This tray carries an agarose gel, 105 mm wide (x), 100 mm long (y) and 4 to 5 mm thick, from casting stand to tank. The stand closes its ends; in the tank, current flows through the gel along y. Blue light comes from below and users look from above.

Origin: middle of the window it lies on, z up. Rails begin at x = ±55 and lean outward 30 degrees; nubs stand at x = ±54.8; stops stand at y = ±50.6.

The lid brings down a filter, x = ±51.5, to z = 8.5. Above z = 12.5 its sunken centre fills x = ±54.5, growing to ±55.4 at z = 25.5. The lid's underside is at z = 26.5, with ribs at y = ±13.2. The tank's walls are at x = ±57.8 and its rim is at z = 20.5; beside the grip at -x, the wall steps out to x = -61 above z = 13.5.

Wet fingers must lift it out, against 2 N of suction and weight, without touching the gel. 3,000 a year.

The current decides the basic shape: a channel with a floor, two sides and open ends. Clear polycarbonate, moulded in polished tools, passes the light and survives handling. Floor and sides are about 2 mm thick, so the tray is 109 mm wide and has 0.3 mm to each nub and 0.6 mm to each end stop.

The sides are 11 mm high and pass outside the filter. Their inner top edges have a 0.7 mm chamfer that leads the filter in.

Fingers need something above the liquid, but only about 3 mm is free between lid and wall, or 6 mm above the step at -x. Each side therefore has a grip 1.5 mm thick, 23 mm wide at its foot and about 19 mm at its top. It steps outward between z = 7 and 12, rises through the gap and, higher than the rim, turns out to x = ±60. At +x that is over the rim; at -x it ends 1 mm inside it. Its top, at z = 25.5, clears the lid by 1 mm. The grips' edges slope 4 degrees, so the mould's halves close on them without slides.

The model, in FreeCAD:

```python
"""Gel tray."""

import math
import FreeCAD as App
import Part
from FreeCAD import Vector

WALL = 2
DRAFT = 1
SHUT_OFF = 4  # draft of edges along which the mould's halves shut on each other
SLOPE = math.tan(math.radians(DRAFT))
TRAY_W, TRAY_L, TRAY_H, TRAY_LEAD_IN = 105, 100, 11, 0.7  # a gel 4 or 5 thick lies 2.5 or 1.5 under the filter
GRIP_W, GRIP_T, GRIP_X, GRIP_REACH = 23, 1.5, 55.8, 60  # grips rise beside the lid's sunken centre and turn out higher than the rim
GRIP_ROOT, GRIP_KNEE, GRIP_TOP = 7, 12, 25.5
ORIGIN, UP = Vector(0, 0, 0), Vector(0, 0, 1)


def prism(points, reach):
    """An outline of (x, z) points, extruded along y from -reach to reach."""
    corners = [Vector(x, -reach, z) for x, z in points]
    return Part.Face(Part.makePolygon(corners + corners[:1])).extrude(Vector(0, 2 * reach, 0))


def bar(x0, z0, x1, z1, reach):
    """A bar along y whose half width goes from x0 at z0 to x1 at z1."""
    return prism([(-x0, z0), (x0, z0), (x1, z1), (-x1, z1)], reach)


def grip_room():
    """What a grip takes up along the tray, with its draft."""
    top = GRIP_W / 2 - GRIP_TOP * math.tan(math.radians(SHUT_OFF))
    return bar(GRIP_W / 2, 0, top, GRIP_TOP, 2 * GRIP_REACH).rotated(ORIGIN, UP, 90)


inner, outer, lip = TRAY_W / 2, TRAY_W / 2 + WALL, GRIP_TOP - GRIP_T
lean = (GRIP_TOP - GRIP_KNEE) * SLOPE
grip = prism([(outer - 0.5, 0), (outer, 0), (outer + GRIP_ROOT * SLOPE, GRIP_ROOT), (GRIP_X + GRIP_T, GRIP_KNEE), (GRIP_X + GRIP_T + lean, lip),
              (GRIP_REACH, lip), (GRIP_REACH - 0.3, GRIP_TOP), (GRIP_X + lean, GRIP_TOP), (GRIP_X, GRIP_KNEE), (outer - 0.5, TRAY_H)], GRIP_W)
grip = grip.common(grip_room())

# the tray's block: two crossing drafted bars, with a quarter of a cone in each corner
r, inset = 0.5, TRAY_H * SLOPE
x, y = outer - r, TRAY_L / 2 - r
parts = [bar(TRAY_L / 2, 0, TRAY_L / 2 - inset, TRAY_H, x).rotated(ORIGIN, UP, 90)]
for cx, cy, turn in ((x, y, 0), (-x, y, 90), (-x, -y, 180), (x, -y, 270)):
    corner = Part.makeCone(r, r - inset, TRAY_H, ORIGIN, UP, 90)
    parts.append(corner.rotated(ORIGIN, UP, turn).translated(Vector(cx, cy, 0)))
tray = bar(outer, 0, outer - inset, TRAY_H, y).fuse(parts).removeSplitter()

# the trough, open at both ends
trough = bar(inner, WALL, inner + (TRAY_H - WALL) * SLOPE, TRAY_H, TRAY_L)
trough = trough.makeFillet(0.5, [e for e in trough.Edges
                                 if abs(e.CenterOfMass.z - WALL) < 1e-4 and abs(e.CenterOfMass.x) > 1])
tray = tray.cut(trough).removeSplitter()
tray = tray.makeChamfer(TRAY_LEAD_IN, [e for e in tray.Edges
                                       if abs(e.CenterOfMass.z - TRAY_H) < 1e-4 and abs(e.CenterOfMass.x) < inner + 0.5])

result = tray.fuse([grip, grip.mirror(ORIGIN, Vector(1, 0, 0))]).removeSplitter()
Part.show(result)
```
